Whole degrees on a rotary table are read against this fixed mark. The table's edge turns at 75 mm radius and has one tick per degree, 1.3 mm apart; the ticks start at the lower edge, 48 mm above the base's sole, and rise 3 to 6 mm. On the fixed base below there is a flat seat, 75.3 mm from the axis and from 34.5 to 48 mm high. It has two 2.5 mm holes for round-head grooved pins, 9.5 mm apart and 39.5 mm high. The mark must not rub on the table, and it lives among chips, coolant and cleaning rags. Plan for 1,500 a year.

A flat plate with one sharp tip does the job. It is laser-cut from 0.8 mm stainless sheet, which needs no coating in coolant, and tumbled so that rags and fingers do not catch.

The plate is 17 x 9 mm, with about 2.4 mm of metal between each hole and the plate's end. Its holes are 2.7 mm, which gives the 2.5 mm pins a little room.

The tip is a triangle, 6 mm wide and 5 mm high. It ends 49 mm above the sole, so it overlaps the foot of the ticks by 1 mm and leaves the rest of each tick in view. Its point is much finer than the 1.3 mm between ticks. The seat lies 0.3 mm outside the table's edge, so the flat plate already runs clear. It is fitted flat: the seat backs the tip up to 48 mm, and the 1 mm above that is too short to bend closer in 0.8 mm sheet.

The model, in build123d:

```python
"""Pointer, fitted flat. The origin is midway between the holes, on the back that lies on the seat; the tip points to +y, which is up when fitted"""

from build123d import *

POINTER_W = 17
POINTER_H = 9
POINTER_TIP = (6, 5)
POINTER_T = 0.8
RIVET_D = 2.5
RIVET_SPAN = 9.5

w, h = POINTER_W / 2, POINTER_H / 2
with BuildPart() as pointer:
    with BuildSketch():
        Polygon((-w, -h), (w, -h), (w, h), (POINTER_TIP[0] / 2, h), (0, h + POINTER_TIP[1]), (-POINTER_TIP[0] / 2, h), (-w, h), align=None)
        with GridLocations(RIVET_SPAN, 0, 2, 1):
            Circle(RIVET_D / 2 + 0.1, mode=Mode.SUBTRACT)
    extrude(amount=POINTER_T)

result = pointer.part
```
